- Stiffens the corner between a leg and a skid in a drone's landing gear.
- Leg and skid are one bent tube, 25 × 1.5 mm, chromoly steel, with a yield of about 1,050 MPa after hardening. The brace is joined to it before that heat treatment.
- Datum: the point where both axes would meet. The angle between them is 70.8°. The bend takes up the first 113 mm of each.
- The skid runs 565 mm from the datum to the aircraft's middle; the leg is 653 mm long.
- A hard landing brings 1,350 N up from the ground, at worst on a stone under the skid's middle.
- Mud, wet grass.
- 80 a year.

Without a brace, 1,350 N at 565 mm can bend the skid with up to 763 N m. Its section modulus is 614 mm³, so it could see 1,240 MPa and yield. I let the brace meet both tubes 400 mm from the corner. The free end is then 165 mm, and the skid drops to about 363 MPa.

The brace itself is pressed with about 2,300 N. A 22 × 1 mm tube has 66 mm² of steel, so that is 35 MPa, and at 463 mm between axes it is far from buckling. But its ends are welded, so it bends as well. The load acts 433 mm along the skid from the brace's joint with the leg, and 95 % of it lies in the plane of leg and skid: about 560 N m at that joint. By stiffness the brace takes a quarter, 140 N m, which on its section modulus of 331 mm³ is about 420 MPa, or 460 MPa with the compression. S355 yields at 355 MPa and is too weak. So I make the brace of the same chromoly as leg and skid. It is welded with a filler that hardens too, and hardened with them to 1,050 MPa, over twice what it sees.

It is sawn to 467 mm and coped at both ends to the 25 mm tubes, 35.4° from square, so it can be welded all round. A 3 mm hole at mid-length, on the side away from the corner, lets hot air out during welding and hardening. On the aircraft that side faces upward, so left open the hole would let in water and mud, and the 1 mm wall would rust from inside. So after hardening the brace is drained and dried, and the hole is filled with epoxy before painting. The model below shows the hole before it is filled.

The part in OpenSCAD (millimetres):

```openscad
// Brace. Along x, coped at both ends; the corner that it spans lies toward +z.
//
// Chromoly, as leg and skid; welded to them, then hardened with them.

$fn = 96;

LEG_D = 25;
SKID_X = 550;
SKID_Y = 565;
HOOP_X = 358;
HOOP_Y = 350;
HOOP_Z = 598;
BRACE_D = 22;
BRACE_T = 1;
BRACE_REACH = 400;  // reach from the corner, along both leg and skid
JOINER_COLLAR = 4;
SKID_Z = LEG_D / 2;
HOOP_PATH = [
    [-SKID_X, -JOINER_COLLAR / 2, SKID_Z], [-SKID_X, -SKID_Y, SKID_Z], [-HOOP_X, -HOOP_Y, HOOP_Z],
    [HOOP_X, -HOOP_Y, HOOP_Z], [SKID_X, -SKID_Y, SKID_Z], [SKID_X, -JOINER_COLLAR / 2, SKID_Z],
];

function angle_between(a, b) = acos(a * b / (norm(a) * norm(b)));

CORNER_ANGLE = angle_between(HOOP_PATH[0] - HOOP_PATH[1], HOOP_PATH[2] - HOOP_PATH[1]);
BRACE_L = 2 * BRACE_REACH * sin(CORNER_ANGLE / 2);
BRACE_CUT = round(BRACE_L) + 4;  // as sawn
BRACE_VENT = 3;  // vent for welding and hardening, then filled with epoxy
BRACE_LEAN = CORNER_ANGLE / 2;  // of leg and skid, from square to the brace

module brace() {
    difference() {
        rotate([90, 0, 90])
            linear_extrude(height = BRACE_CUT, center = true)
                difference() {
                    circle(d = BRACE_D);
                    circle(d = BRACE_D - 2 * BRACE_T);
                }
        for (end = [1, -1])
            translate([end * BRACE_L / 2, 0, 0])
                rotate([0, -end * BRACE_LEAN, 0])
                    cylinder(d = LEG_D, h = 100, center = true);
        translate([0, 0, -BRACE_D / 2])
            cylinder(d = BRACE_VENT, h = BRACE_D / 2, center = true);
    }
}

brace();
```
